- Hangs under a tripod's hub, houses the lowered column and guides the brace slider. Datum: its top end, on the floor of the hub's socket.
- The hub holds the top 13.5 mm.
- Inside, a column with a 20.6 mm foot runs down to 293.5 mm. Nothing may reach into its path.
- Outside runs the slider. It stops on a rubber buffer, whose underside lies at 328.8 mm.
- Under the buffer, an end ring covers the last 13 mm and must carry the slider's stop.
- Hub socket, slider and ring will be bored to suit; 24 mm outside is the most they allow.
- Load: 13 N sideways at the slider, 309 mm below the socket's mouth, if one foot slips.
- Site dust and light rain. 50,000 a year, at low cost.

The column's 20.6 mm foot needs a smooth bore with a little room, and the outside may reach 24 mm. Stock aluminium tube, 23 mm with a 1 mm wall, gives a 21 mm bore and 0.2 mm of play a side, so no special extrusion is needed. The wall is ample: 13 N × 309 mm on a section modulus of 364 mm³ is 11 MPa.

The length adds up from the neighbours: 328.8 mm to the underside of the buffer plus 13 mm in the end ring, 341.8 mm in all.

Spring pins hold both ends. At the top, a 3 mm hole goes through one wall only, 7.5 mm from the end, because a pin right across would block the column. At the foot the column never arrives, so the hole passes through both walls, 5 mm from the end, and the pin can carry the slider's stop.

The tube is sawn, drilled and then anodised against weather and the slider's rubbing.

CAD program (FreeCAD, mm):

```python
"""Guide tube. z = 0 at its foot."""

from math import cos, radians, sin

import FreeCAD as App
import Part
from FreeCAD import Vector

PIVOT_R = 27
SPLAY = 22
SOCKET_PIN_Z = -17
RING_END = -9.5
GUIDE_D, GUIDE_WALL = 23, 1
PIN_D = 3
LOCK_TOP = 343
ARM_L = 131
ARM_EYE_R = 2.75
ARM_TILT = 2.5
LUG_X = -12.3
LUG_DOWN = 3.5
BUFFER_T = 4
END_L = 14.5
END_FLOOR = 1.5
END_PIN_UP = 5


def lug_at(splay):
    """Radius and height, from the hub's seam, of the rivet that joins a brace arm to its leg."""
    a, down = radians(splay), LOCK_TOP + LUG_DOWN
    return PIVOT_R + down * sin(a) + LUG_X * cos(a), -down * cos(a) + LUG_X * sin(a)


SLIDER_Z = lug_at(SPLAY)[1] - ARM_L * sin(radians(ARM_TILT))
BUFFER_Z = SLIDER_Z - ARM_EYE_R - BUFFER_T
GUIDE_END = BUFFER_Z - END_L + END_FLOOR
GUIDE_L = RING_END - GUIDE_END

end_pin = Part.makeCylinder(
    PIN_D / 2, GUIDE_D + 2, Vector(-GUIDE_D / 2 - 1, 0, END_PIN_UP), Vector(1, 0, 0)
)
socket_pin = Part.makeCylinder(
    PIN_D / 2, GUIDE_D, Vector(0, 0, SOCKET_PIN_Z - GUIDE_END), Vector(1, 0, 0)
)

tube = Part.makeCylinder(GUIDE_D / 2, GUIDE_L)
tube = tube.cut(Part.makeCylinder(GUIDE_D / 2 - GUIDE_WALL, GUIDE_L))
tube = tube.cut(end_pin).cut(socket_pin)

result = tube
Part.show(result)
```
